We need the skirt that seals a suction pool cleaner to the floor and leads it up coved walls. Heights are from the floor, radii from the inlet's axis.

It turns freely on a fixed 90 mm journal, between a lower flange with its top at 13 mm and an upper flange with its underside at 17 mm. The lower flange's rim is 104 mm across. The owner must get the skirt off over that rim by hand, once the 112 mm foot pad below (top at 12.9 mm) is removed. A strap crosses overhead, 37 mm up at radius 206 mm. The whole must stay within 460 mm across.

The pump draws 4.5 to 6 m³/h at up to 0.3 bar. The skirt must never lock to a smooth floor, even when sucked flat, and must ride over grit. Chlorinated or salt water, rough concrete, sun. Quantity: 30,000 a year.

Sealing on a curve and stretching over a rim both call for a soft material. This is TPU at about 80 Shore A, in a polyether grade that bears pool water. The 91 mm hole stretches 14% to pass the 104 mm rim. The hub is 3 mm thick in a 4 mm groove, so it turns with 0.5 mm to spare on each side.

The sheet is slightly under 3 mm, coned down to the floor, and 400 mm across without its fins. Underneath, 45 grooves of 7 × 1.6 mm run in from the edge. They leave 500 mm² open when the disc lies flat. The model cuts them after the fins are joined on, so that all 45 keep their full 1.6 mm depth: cut first, 36 of them would have the fins' undersides hanging up to 1.05 mm into them near radius 147 mm, which would leave only about 365 mm² there. Nine rows of five 4.6 mm holes open into grooves and limit the grip. The lands ramp up from radius 183 to 190 mm, so the edge rides over grit.

Nine fans of seven fins lean 6.5 mm past the edge and lift it at a wall. They taper from 3.8 to 2 mm to leave the mould, which is fed through three gates on the hub.

The model, in CadQuery:

```python
"""Disc. The sealing disc: nine fans of fins that lift its edge over walls, and nine rows of holes that limit its grip.
With the foot pad off, its hub is worked over the lower flange's rim by hand."""

import cadquery as cq
from math import cos, radians, sin

DISC_HOLE_R, DISC_HUB_R, DISC_HUB_Z = 45.5, 61, (13.5, 16.5)  # hub under the flange
DISC_TOP = [(63, 14.8), (108, 8.6), (150, 3.8), (172, 2.8)]
DISC_UNDER = [(63, 11.8), (108, 5.7), (150, 1), (172, 0)]
DISC_UNDER_SLOPES = [(1, -0.14), (1, 0)]
FAN_R, LOBE_R, NOTCH_R, FAN_SPAN = 200, 197, 191.5, 27
FANS, FINS, FIN_STEP = 9, 7, 4.2
FIN_FROM, FIN_TOP, FIN_REACH, FIN_ROOT_W, FIN_TIP_W = 139, 14.5, 6.5, 3.8, 2
VENT_D, VENT_FROM, VENT_PITCH, VENTS = 4.6, 108, 18.3, 5
GROOVES, GROOVE_W, GROOVE_DEPTH, GROOVE_FROM = 45, 7, 1.6, 88  # 500 mm2 that sweep the floor from the edge inward, also when the disc is sucked flat
EDGE_RAMP = (183, 190)  # the lands between the grooves run out here, so that the edge rides over dirt
PAD_R = 56


def polar(r, angle):
    return r * cos(radians(angle)), r * sin(radians(angle))


FIN_ANGLES = [(i - (FINS - 1) / 2) * FIN_STEP for i in range(FINS)]


def fan_edge(angle):
    """Radius of the disc's edge at that angle from the middle of a fan."""
    return FAN_R - (FAN_R - NOTCH_R) * (2 * angle / FAN_SPAN) ** 2


def disc_fin(edge):
    """A fin along X that rises from the sheet and leans out over the edge."""
    tip = edge + FIN_REACH
    section = (
        cq.Workplane("YZ")
        .polyline([(-FIN_ROOT_W / 2, 1), (FIN_ROOT_W / 2, 1), (FIN_TIP_W / 2, FIN_TOP + 1), (-FIN_TIP_W / 2, FIN_TOP + 1)])
        .close()
        .extrude(tip + 1)
    )
    return (
        cq.Workplane("XZ")
        .moveTo(FIN_FROM, 4)
        .threePointArc((FIN_FROM + 28, 11.8), (tip, FIN_TOP))
        .lineTo(tip, FIN_TOP - 1)
        .lineTo(edge - 1, 1.8)
        .lineTo(FIN_FROM + 8, 1.8)
        .close()
        .extrude(FIN_ROOT_W, both=True)
        .intersect(section)
    )


def disc_groove():
    """A channel along X in the disc's underside, open at the edge"""
    roof, end = [(r, z + GROOVE_DEPTH) for r, z in DISC_UNDER], FAN_R + 2
    slanted_end = (
        cq.Workplane("XZ")
        .polyline([(GROOVE_FROM - 10, -2), (end + 1, -2), (end + 1, 18), (GROOVE_FROM + 10, 18)])
        .close()
        .extrude(GROOVE_W, both=True)
    )
    return (
        cq.Workplane("XZ")
        .moveTo(*roof[0])
        .spline(roof[1:], tangents=DISC_UNDER_SLOPES, includeCurrent=True)
        .lineTo(end, GROOVE_DEPTH)
        .lineTo(end, -1)
        .lineTo(roof[0][0], -1)
        .close()
        .extrude(GROOVE_W / 2, both=True)
        .intersect(slanted_end)
    )


pitch, rim = 360 / FANS, FAN_R + 2
low, high = DISC_HUB_Z
disc = (
    cq.Workplane("XZ")
    .polyline([DISC_UNDER[0], (PAD_R + 2, low), (DISC_HOLE_R + 0.6, low), (DISC_HOLE_R + 0.1, low + 0.5), (DISC_HOLE_R, high), (DISC_HUB_R, high), DISC_TOP[0]])
    .spline(DISC_TOP, tangents=[(1, -0.14), (1, 0)])
    .polyline([DISC_TOP[-1], (rim, DISC_TOP[-1][1]), (rim, GROOVE_DEPTH), (EDGE_RAMP[1], GROOVE_DEPTH), (EDGE_RAMP[0], 0), DISC_UNDER[-1]])
    .spline(DISC_UNDER, tangents=DISC_UNDER_SLOPES)
    .wire()
    .revolve(360, (0, 0, 0), (0, 1, 0))
)

outline = cq.Workplane("XY", origin=(0, 0, -1)).moveTo(*polar(NOTCH_R, -FAN_SPAN / 2))
for k in range(FANS):
    mid = k * pitch
    outline = outline.threePointArc(polar(FAN_R, mid), polar(NOTCH_R, mid + FAN_SPAN / 2))
    outline = outline.threePointArc(polar(LOBE_R, mid + pitch / 2), polar(NOTCH_R, mid + pitch - FAN_SPAN / 2))
outline = (
    outline.close()
    .pushPoints([polar(VENT_FROM + i * VENT_PITCH, (k + 0.5) * pitch) for k in range(FANS) for i in range(VENTS)])
    .circle(VENT_D / 2)
    .extrude(DISC_HUB_Z[1] + 2)
)
disc = disc.intersect(outline)

fins = cq.Workplane("XY")
for a in FIN_ANGLES:
    fin = disc_fin(fan_edge(a))
    for k in range(FANS):
        fins.add(fin.rotate((0, 0, 0), (0, 0, 1), a + k * pitch))
disc = disc.union(fins)

# the grooves are cut last, so that no fin hangs into them
groove = disc_groove()
grooves = cq.Workplane("XY")
for i in range(GROOVES):
    grooves.add(groove.rotate((0, 0, 0), (0, 0, 1), pitch / 2 + i * 360 / GROOVES))
disc = disc.cut(grooves)

result = disc
```
